This is the main lever of a lifting arm. Measured from its main pivot, the far pivot is 1,100 mm forward; both turn in cross bosses of 36 mm diameter, welded in. Behind, a cylinder's rod eye, 44 mm wide and 48 mm deep, pushes down on a pin 175 mm back and 8 mm below the axis. Two side plates, 45 mm apart, hold that pin and are welded to the beam's flanks. The beam swings from 30° down to 48.5° up under the upright rod. An 18 mm bundle of air tubes enters from below at 200 mm and leaves at 995 mm. With the beam level, the far pivot brings 900 N downward with 7.7 kN of thrust, or with 450 N m of twist. 60 a year.

Twist asks for a closed section, and the side plates fix its width. I saw it from 45 × 45 × 5 mm square tube in S355.

The tubes go through two round 24 mm holes in the floor, which leave room for grommets; a slot's corners would suit the twist less. The first hole is the weakest section: 900 N at 900 mm is 810 N m, which with the thrust makes about 160 MPa in the tube alone. The twist adds about 28 MPa of shear in the full tube.

Behind the main pivot the tube stops on a 35° slant, 120 mm back at mid-height. With the beam raised, the rod eye leans forward over this end and clears its upper edge by about 5 mm. The longer lower edge keeps more seam for the side plates.

Seats for the 36 mm bosses are milled through at the main pivot and as a half-round saddle at the far end.

CAD program (FreeCAD, mm):

```python
"""Lower beam."""

import math
import FreeCAD as App
import Part
from FreeCAD import Vector

BEAM, TAIL = 1100, 175  # main pivot to the far pivot, and to the rod eye
LINK, LINK_WALL, LINK_R = 45, 5, 7
TAIL_TUBE, TAIL_MITRE = 120, 35
BOSS_D = 36
HOSE_HOLE_D, BEAM_HOLES = 24, (200, 995)  # round, as the load can also twist the beam


def rounded_bar(w, h, r):
    """A bar along x from the tail to the far pivot, its long edges rounded."""
    bar = Part.makeBox(BEAM + TAIL, w, h, Vector(-TAIL, -w / 2, -h / 2))
    return bar.makeFillet(r, [e for e in bar.Edges if e.BoundBox.XLength > BEAM])


def box_section(w, h, wall, r):
    return rounded_bar(w, h, r).cut(rounded_bar(w - 2 * wall, h - 2 * wall, r - wall))


rise = math.tan(math.radians(TAIL_MITRE)) * LINK
beam = box_section(LINK, LINK, LINK_WALL, LINK_R)

corners = [(-TAIL_TUBE - rise, -LINK), (-TAIL_TUBE + rise, LINK), (-2 * TAIL, LINK), (-2 * TAIL, -LINK)]
outline = Part.makePolygon([Vector(x, -LINK, z) for x, z in corners + corners[:1]])
beam = beam.cut(Part.Face(outline).extrude(Vector(0, 2 * LINK, 0)))  # clears the rod eye

for x in (0, BEAM):
    beam = beam.cut(Part.makeCylinder(BOSS_D / 2, 2 * LINK, Vector(x, -LINK, 0), Vector(0, 1, 0)))
for x in BEAM_HOLES:
    beam = beam.cut(Part.makeCylinder(HOSE_HOLE_D / 2, LINK, Vector(x, 0, -LINK)))

result = beam
Part.show(result)
```
